A 90 g battery pack swings down into a tray on a leg brace, and this part keeps it there until the wearer's thumb pulls it back. Datum: middle of the tray's underside, y toward the pack, z outward.

It slides along y in a chamber 37.5 mm wide, from y -46, between z 2 and 10.5. The tray's top, at z 12, has an opening 25.5 mm wide from y -45.7 to -38.5. The pack's end is at y -36.95, with a ledge at z 4 that is 13 mm wide. On both sides, from 15 mm off the middle outward, the tray has rails with their underside at z 4.25, up to y -27.6. Under the rails, from y -37.3 on, the tray is 40 mm wide inside.

A spring 3.5 mm across stands on the chamber's end at z 7.3. It is 6.5 mm long there and pushes with 2.5 N. A second spring lifts the pack with as much. Rain and knocks. 100 a year.

A body 37 mm wide and only 6 long would jam when the thumb pulls off centre. Two runners, 3.5 mm wide and 2 thick, go forward under the tray's rails and are to make the guide 16 mm long. The rails alone do that only against tipping. Sideways, a tray 40 mm wide leaves them 1.5 mm free on each side and guides just the 6 mm body, and an off-centre pull can still skew the catch. So the tray's designer is asked to fill the tray in under its rails, from 18.75 mm off the middle out to its walls and from y -37.3 to -27.6, which leaves the runners 0.25 mm a side over the full 16 mm. Wider runners are no cure: the catch goes into the tray from below, through an opening 37.5 mm wide.

The nose is 12 mm wide and reaches 1.3 mm over the pack's ledge, 0.1 mm above it. Its top slopes, so the pack pushes the catch back as it swings down. Pulled back by 2.2 mm, the nose clears the pack by 0.9.

The thumb piece is 25 x 5 mm and stands only 0.3 mm above the tray, so clothes do not open it. A hollow 1 mm deep gives the nail a hold. At rest it lies against the front of its opening, which is the stop. A 4 mm well in the back takes the spring.

With runners, nose and well in one small piece, sintered PA12 suits 100 a year: it needs no tool and slides well.

The model, in CadQuery:

```python
"""Battery catch."""

import cadquery as cq

TRAY_WALL = 2
CASE_WALL = 1.5
PRINT_PLAY = 0.25
BATTERY_TRAY_L = 96
BATTERY_TRAY_H = 12
BATTERY_FLOOR = 2
BAY_END = -37.3
PACK_END = -36.95
NOSE_W = 12
NOSE_T = 2
CATCH_BITE = 1.3
CATCH_W, CATCH_L, THUMB, THUMB_Y = 37, 6, (25, 5), -41
RUNNER_W = 3.5
RUNNER_L = 10
RUNNER_T = 2
CATCH_SPRING_D = 3.5
CATCH_SPRING_L = 6.5

CATCH_FACE = BAY_END - 0.3
CATCH_SPRING_Z = BATTERY_TRAY_H - CASE_WALL - 3.2  # close under the thumb
RUNNER_END = CATCH_FACE + RUNNER_L
TRAY_END = TRAY_WALL - BATTERY_TRAY_L / 2

roof, ledge = BATTERY_TRAY_H - CASE_WALL, BATTERY_FLOOR + NOSE_T + 0.1
tip = PACK_END + CATCH_BITE

body = (
    cq.Workplane("XY", origin=(0, CATCH_FACE - CATCH_L / 2, BATTERY_FLOOR))
    .rect(CATCH_W, CATCH_L)
    .extrude(roof - 0.2 - BATTERY_FLOOR)
    .edges("|Z")
    .fillet(1)
)

runner_x = (CATCH_W - RUNNER_W) / 2
runners = (
    cq.Workplane("XY", origin=(0, (CATCH_FACE - 1 + RUNNER_END) / 2, BATTERY_FLOOR))
    .pushPoints([(-runner_x, 0), (runner_x, 0)])
    .rect(RUNNER_W, RUNNER_L + 1)
    .extrude(RUNNER_T)
)

thumb = (
    cq.Workplane("XY", origin=(0, THUMB_Y, roof - 0.2))
    .rect(*THUMB)
    .extrude(BATTERY_TRAY_H + 0.3 - (roof - 0.2))
    .edges("|Z")
    .fillet(THUMB[1] / 2 - 0.1)
)

# hollow for the thumbnail
hollow = (
    cq.Workplane("XY", origin=(0, THUMB_Y, BATTERY_TRAY_H - 0.7))
    .slot2D(THUMB[0] - 9, THUMB[1] - 2.4)
    .extrude(2)
)

nose = (
    cq.Workplane("YZ")
    .polyline([(CATCH_FACE, ledge), (tip, ledge), (tip, ledge + 0.5), (CATCH_FACE, ledge + 3.6)])
    .close()
    .extrude(NOSE_W / 2, both=True)
)

spring_hole = (
    cq.Workplane("XZ", origin=(0, TRAY_END + CATCH_SPRING_L, CATCH_SPRING_Z))
    .circle(CATCH_SPRING_D / 2 + PRINT_PLAY)
    .extrude(CATCH_L)
)

result = body.union(runners).union(thumb).cut(hollow).union(nose).cut(spring_hole)
```
